We need the upright partition between the wet tray room and the rear bay of a benchtop blot processor. It also keeps the case square: lifted unevenly, the 45 kg machine racks it with about 220 N.

Measure x from the middle, positive to the right as seen from the front, and z from the bench.
- Side plates: inner faces at x = ±295 mm, with M4 screws at z = 70, 150 and 290, 11 mm behind the partition's front face.
- Floor: top at z = 22; its side flanges, 2 mm thick, rise to z = 40 inside the side plates.
- Deck above: underside at z = 336.5, with M4 screws at x = -240, -87 and 130, 11 mm ahead of the rear face.
- Gas struts, 15 mm thick, cross at x = ±286, their undersides at z = 328.
- A cable-chain shelf hangs on the front by M4 screws at z = 92, x = -270, -130 and 10.
- Grommets for 30 mm holes at (268, 65), (268, 115) and (42, 110.5); for 16 mm holes at (-243, 50) and (-200, 38.5).

Buffer may splash it. 150 a year.

A flat sheet is stiff against racking in its own plane, so I use 1.5 mm steel, laser cut, folded and powder coated against buffer. Shared by three screws a side, 220 N is about 73 N each.

Side flanges 18 mm deep fold to the rear and carry clinch nuts, so the screws go in from outside the side plates. An 18 mm lip folds forward under the deck, with three more nuts. It also stiffens the long top edge.

The upper corners stop at z = 320 outside x = ±264, which leaves 8 mm under the struts. The lower corners step in to x = ±290 up to z = 44, clear of the floor's flanges. The bottom edge stands 0.5 mm above the floor, so the side screws alone set the height.

All openings are round and cut in the flat, before folding.

The model, in CadQuery:

```python
"""Bulkhead. Stiffens the chassis, and parts the tray's room from the rear. y runs to the rear from the front of the case; the bulkhead's rear face is at y = 345."""

import cadquery as cq

SIDES = (-1, 1)
CLEAR = {2: 2.4, 2.5: 2.9, 3: 3.4, 4: 4.5, 5: 5.5, 6: 6.6, 8: 9}  # ISO 273 medium
CLINCH_HOLE = {2.5: 4.2, 3: 4.2, 4: 5.4, 5: 6.4, 6: 8.7}
INNER = 295  # half the width between the walls
SHEET, HEAVY = 1.5, 2
FLANGE, FLANGE_HOLE = 18, 11  # side flanges, and their screws from the panel's outer face
PANEL_HALF, TABBED_HALF = INNER - 0.3, INNER - 5
FOOT_H = 20
FLOOR_TOP = FOOT_H + HEAVY
MID_Z = 338
MID_HALF = 264
BULKHEAD_Y, BULKHEAD_NOTCH = 345, 320
NOTCH_X = -87
PAN_OUTLET_X = -200
PAN_WAY_Z = 38.5
TROUGH_X = -243
CHAIN_FOOT = 103
CHAIN_H = 15
CHAIN_SHELF_SCREWS = (-270, -130, 10)
LOOM_X = 42
WIRE_WAYS = ((268, 65), (268, 115))
WIRE_HOLE = 30
DRAIN_Z = 50

CHAIN_LOW = CHAIN_FOOT + CHAIN_H / 2
BULKHEAD_SIDES = [(BULKHEAD_Y - SHEET + FLANGE_HOLE, z) for z in (70, 150, 290)]
CHAIN_SHELF_SEATS = [(x, CHAIN_FOOT - FLANGE_HOLE) for x in CHAIN_SHELF_SCREWS]
MID_SEATS = [(x, BULKHEAD_Y - FLANGE_HOLE) for x in (-240, NOTCH_X, 130)]
DRAIN_WAYS = [(TROUGH_X, DRAIN_Z), (PAN_OUTLET_X, PAN_WAY_Z)]


def shouldered(foot, notch, top, low):
    """An upright panel whose upper corners make way for the struts, and its lower ones for the floor's flanges."""
    right = [(TABBED_HALF, foot), (TABBED_HALF, low), (PANEL_HALF, low)]
    right += [(PANEL_HALF, notch), (MID_HALF, notch), (MID_HALF, top)]
    return right + [(-x, z) for x, z in right[::-1]]


front, top = BULKHEAD_Y - SHEET, MID_Z - SHEET
rear = cq.Workplane("XZ", origin=(0, BULKHEAD_Y, 0))
inside, outside = SHEET, 2 * SHEET  # radii of the bends

wall = rear.polyline(
    shouldered(FLOOR_TOP + 0.5, BULKHEAD_NOTCH, BULKHEAD_NOTCH + 5, FLOOR_TOP + 22)
).close().extrude(SHEET)

# Upper flange, bent to the front
wall = wall.union(
    cq.Workplane("YZ")
    .moveTo(BULKHEAD_Y - FLANGE, top)
    .lineTo(BULKHEAD_Y - outside, top)
    .tangentArcPoint((outside, -outside))
    .lineTo(BULKHEAD_Y, BULKHEAD_NOTCH)
    .lineTo(front, BULKHEAD_NOTCH)
    .lineTo(front, top - outside)
    .tangentArcPoint((-inside, inside))
    .lineTo(BULKHEAD_Y - FLANGE, top - SHEET)
    .close()
    .extrude(MID_HALF, both=True)
)

# Side flanges, bent to the rear, with reliefs
start, end = 55, BULKHEAD_NOTCH - 12
root = INNER - 3 * SHEET
wall = wall.cut(
    rear.pushPoints([(side * (root + 5), (start + end) / 2) for side in SIDES])
    .rect(10, end - start + 2 * SHEET)
    .extrude(SHEET)
)
flange = (
    cq.Workplane("XY", origin=(0, 0, start))
    .moveTo(root - 2 * SHEET, front)
    .lineTo(INNER - outside, front)
    .tangentArcPoint((outside, outside))
    .lineTo(INNER, front + FLANGE)
    .lineTo(INNER - SHEET, front + FLANGE)
    .lineTo(INNER - SHEET, front + outside)
    .tangentArcPoint((-inside, -inside))
    .lineTo(root - 2 * SHEET, BULKHEAD_Y)
    .close()
    .extrude(end - start)
)
wall = wall.union(flange).union(flange.mirror("YZ"))

# Clinch nuts in the flanges
wall = wall.cut(
    cq.Workplane("YZ").pushPoints(BULKHEAD_SIDES).circle(CLINCH_HOLE[4] / 2).extrude(INNER + HEAVY, both=True)
)
wall = wall.cut(
    cq.Workplane("XY", origin=(0, 0, top)).pushPoints(MID_SEATS).circle(CLINCH_HOLE[4] / 2).extrude(-SHEET)
)

# Screws of the chain's shelf, ways for wires and drains
wall = wall.cut(rear.pushPoints(CHAIN_SHELF_SEATS).circle(CLEAR[4] / 2).extrude(SHEET))
wall = wall.cut(rear.pushPoints([*WIRE_WAYS, (LOOM_X, CHAIN_LOW)]).circle(WIRE_HOLE / 2).extrude(SHEET))
wall = wall.cut(rear.pushPoints(DRAIN_WAYS).circle(16 / 2).extrude(SHEET))

result = wall
```
